- Runs along the crown of a pipe, 140 to 150 mm in bore, and takes the push of a sprung arm on a crawler.
- Datum: the middle of the roller's axis.
- Bearings: two sealed 608 (8 × 22 × 7 mm), outer faces at ±9.5 mm. The axle parts hold only their inner rings.
- Arm: a fork 26 mm wide inside. Its web comes within 22.9 mm of the roller's axis.
- Load 26 N, and up to 70 N when it catches on a joint; it should climb small lips.
- Speed 10 m a minute, often under water, with grit.
- It should not scratch plastic pipe.
- Quantity: 400 a year.

To climb lips the roller should be large, and the arm's web allows a radius under 22.9 mm. I make it 38 mm across, which leaves 3.9 mm, and 21 mm wide in the 26 mm fork. PA6 is kind to plastic pipe and turns well from bar.

The surface is crowned by 1.6 mm. Over 21 mm of width the wall of a 140 mm pipe curves by 0.8, so a plain cylinder would ride on its edges. The corners are rounded as well.

Each bearing is pressed into a 21.8 mm seat against a shoulder. Nylon swells by about 2% in water, which opens that seat to 22.2 and loosens the press fit. A bead of 21.4 mm at each mouth therefore snaps over the bearing and keeps it in. The second end is turned in soft jaws on the first, so that both seats line up.

The model, in FreeCAD:

```python
"""Roller."""

import math

import FreeCAD as App
import Part
from FreeCAD import Vector

EDGE = 0.5
ROLLER_D, ROLLER_W, ROLLER_CROWN, ROLLER_R, ROLLER_MOUTH = 38, 21, 1.6, 3.5, 1
ROLLER_BEARING = (8, 22, 7, 12.5)  # 608: bore, outside, width, inner ring
ROLLER_GRIP, ROLLER_BEAD, ROLLER_BORE_D = 0.2, 0.3, 18  # a bead snaps over each bearing, and holds it when wet nylon swells
ROLLER_BEARING_X = ROLLER_W / 2 - ROLLER_MOUTH


def roller_seat():
    """(radius, z) from the roller's side in: lead-in, bead and bearing seat."""
    side, bead, seat = ROLLER_W / 2, ROLLER_BEARING[1] / 2 - ROLLER_BEAD, (ROLLER_BEARING[1] - ROLLER_GRIP) / 2
    return [(bead + EDGE, side), (bead, side - EDGE), (seat, ROLLER_BEARING_X), (seat, ROLLER_BEARING_X - ROLLER_BEARING[2])]


def roller_section():
    side = ROLLER_W / 2

    # The crown's arc, and the rounding that touches it and the side
    crown_r = (side**2 + ROLLER_CROWN**2) / (2 * ROLLER_CROWN)
    crown_x = ROLLER_D / 2 - crown_r
    angle = math.asin((side - ROLLER_R) / (crown_r - ROLLER_R))
    round_x, round_z = crown_x + (crown_r - ROLLER_R) * math.cos(angle), side - ROLLER_R
    middle = (angle + math.pi / 2) / 2
    end_x, end_z = round_x + ROLLER_R * math.cos(angle), round_z + ROLLER_R * math.sin(angle)
    mid_x, mid_z = round_x + ROLLER_R * math.cos(middle), round_z + ROLLER_R * math.sin(middle)

    inside = [(round_x, side), *roller_seat(), (ROLLER_BORE_D / 2, ROLLER_BEARING_X - ROLLER_BEARING[2])]
    points = inside + [(r, -z) for r, z in reversed(inside)]
    lines = Part.makePolygon([Vector(r, 0, z) for r, z in points])
    arcs = [
        Part.Arc(Vector(round_x, 0, -side), Vector(mid_x, 0, -mid_z), Vector(end_x, 0, -end_z)),
        Part.Arc(Vector(end_x, 0, -end_z), Vector(ROLLER_D / 2, 0, 0), Vector(end_x, 0, end_z)),
        Part.Arc(Vector(end_x, 0, end_z), Vector(mid_x, 0, mid_z), Vector(round_x, 0, side)),
    ]
    return Part.Face(Part.Wire(lines.Edges + [arc.toShape() for arc in arcs]))


roller = roller_section().revolve(Vector(0, 0, 0), Vector(0, 0, 1), 360)

result = roller
Part.show(result)
```
